A seated operator rests both shoes on this part, in front of a laboratory cabinet. It must take 300 N anywhere on top without the shoes sliding off.

It mounts on the front face of the cabinet's steel plinth, 600 mm wide and standing from 35 to 95 mm above the floor. Measure forward from that face. Three 4.2 mm tapping screws come through it from behind, 60 mm above the floor, at the centre and 260 mm to each side, and reach 13 mm past the face.

Two swivel castors pivot 34 mm behind the face, 188 mm to each side of the centre. Their wheels are 70 mm across, trail by 22 mm and must turn full circle. The cabinet's hood overhangs by 280 mm, and the footrest stays behind its edge.

We build 400 a year, and tooling for the whole outer casing may cost $25,000.

At 400 a year a steel injection mould would take too much of the casing's tooling money, so this is polyurethane cast in a resin mould and painted. A loose core from behind forms the wheel recesses and screw holes. A hard mould would grip upright walls, so the outer walls, pockets and webs have 1° of draft, narrowing upward outside and widening downward inside: 0.8 mm over the deepest pocket's 44 mm. Only the back face stays upright, to lie flat on the plinth, so the loose core forms all of it and is drawn off backward. The wheel recesses widen by 1° toward the back to let it go. The screw holes stay parallel, on polished steel pins, as the screws need an even hole.

The tread slopes 14°, from 95 mm high at the plinth to about 63 mm at the bowed front, 130 mm out. Grooves 3 mm deep, 18 mm apart, run across it for grip.

It is hollow and open below, with 8 mm left under the grooves. A 100 mm wide strip of tread spans 100 mm, so 300 N gives 300 × 100 / 4 / 1,004 = 7.5 MPa. The front edge is worse off, as its wall, 8 mm thick and 28 mm high, hangs free for 250 mm between webs: 300 × 250 / 4 / (8 × 28² / 6) = 18 MPa, even without the tread's help. Rigid cast polyurethane breaks in bending at about 60 MPa, so it holds.

The back wall is 20 mm thick at the foot, with a 10 mm web behind each screw, and the draft thickens both upward. A foot on the front edge levers about the plinth's lower edge: 300 × 130 / 25 = 1,560 N. Even on one screw that is 1,560 / (π × 4.2 × 13) = 9 MPa in the thread.

The castors swing 22 + 35 − 34 = 23 mm past the face, so their recesses are 26 mm deep.

CAD program (build123d, mm):

```python
"""Footrest."""

from math import radians, sin, tan
from build123d import *

X = Vector(1, 0, 0)
ADD, CUT, KEEP = Mode.ADD, Mode.SUBTRACT, Mode.INTERSECT
BOTH = (-1, 1)
HALF = 300
PLINTH_FOOT = 35
PLINTH_TOP = 95
PLINTH_SHEET = 3
CASTORS = [(x, s * y, PLINTH_TOP - PLINTH_SHEET) for x, y in ((376, 266), (34, 188)) for s in BOTH]  # the rear pair is fixed; the front pair swivels
CASTOR_ARCH = (52, 72)
FOOTREST_SCREWS = [(PLINTH_SHEET, y, 60) for y in (-260, 0, 260)]
DRAFT = 1  # degrees, so that the hard mould lets go


def spot(axis, u, v, w):
    return Vector({"x": (w, u, v), "y": (u, w, v), "z": (u, v, w)}[axis])


def rounded(points, radii, closed=True):
    """A wire through the points, with its corners rounded."""
    corners = []
    for k, (p, r) in enumerate(zip(points, radii)):
        a, b = (points[k - 1] - p).normalized(), (points[(k + 1) % len(points)] - p).normalized()
        half = radians(a.get_angle(b)) / 2
        corners.append((p + a * (r / tan(half)), p + (a + b).normalized() * (r / sin(half) - r), p + b * (r / tan(half))) if r else (p,))
    edges = []
    for this, following in zip(corners, corners[1:] + corners[:closed]):
        edges += [Edge.make_three_point_arc(*this)] if len(this) > 1 else []
        edges += [Edge.make_line(this[-1], following[0])] if (this[-1] - following[0]).length > 1e-5 else []
    return Wire(edges)


def section(axis, points, level=0):
    return Face(rounded([spot(axis, *p[:2], level) for p in points], [sum(p[2:]) for p in points]))


def prism(axis, points, span, mode=ADD, taper=0):
    extrude(section(axis, points, min(span)), max(span) - min(span), dir=spot(axis, 0, 0, 1), taper=taper, mode=mode)


def oblong(u, v, r=0):
    return [(u[0], v[0], r), (u[1], v[0], r), (u[1], v[1], r), (u[0], v[1], r)]


def about(half, middle=0):
    return middle - half, middle + half


def rods(d, places, way, length, mode=ADD):
    add([Solid.make_cylinder(d / 2, length, Plane(origin=p, z_dir=way)) for p in places], mode=mode)


def holes(d, places, way, depth):
    rods(d, places, way, depth, CUT)


def castor_arches(span):
    """Room for the front castors to swivel under the footrest"""
    half, top = CASTOR_ARCH
    for _, y, _ in CASTORS[2:]:
        prism("x", oblong(about(half, y), (0, top), 20), span, CUT, -DRAFT)  # the loose core is drawn backward


def plan(inset, back):
    return [(back, -HALF + inset), (back, HALF - inset), (-92 + inset, HALF - inset, 80 - inset), (-150 + inset, 0, 1100), (-92 + inset, -HALF + inset, 80 - inset)]

def tread(x):
    return PLINTH_TOP + x * tan(radians(14))

ribs = [(x + dx, tread(x + dx) - dz) for x in range(-126, -10, 18) for dx, dz in ((-4, 0), (-1, 3), (1, 3), (4, 0))]
with BuildPart() as hollow:
    prism("z", plan(8, -20), (PLINTH_FOOT, PLINTH_TOP), taper=DRAFT)
    prism("y", [(-150, 0), (0, 0), (0, tread(0) - 11), (-150, tread(-150) - 11)], about(HALF), KEEP)
    for _, y, _ in FOOTREST_SCREWS:  # webs, thinnest at the foot
        prism("z", oblong((-150, 0), about(5, y)), (PLINTH_FOOT, PLINTH_TOP), CUT, -DRAFT)
with BuildPart() as p:
    prism("z", plan(0, 5), (PLINTH_FOOT, PLINTH_TOP + 5), taper=DRAFT)  # the next line cuts the tread, and the back face upright
    prism("y", [(0, 0), (-150, 0), (-150, tread(-150)), *ribs, (0, PLINTH_TOP)], about(HALF + 1), KEEP)
    add(hollow.part, mode=CUT)
    castor_arches((-26, 0))
    holes(3.3, FOOTREST_SCREWS, -X, 20)

result = p.part
```
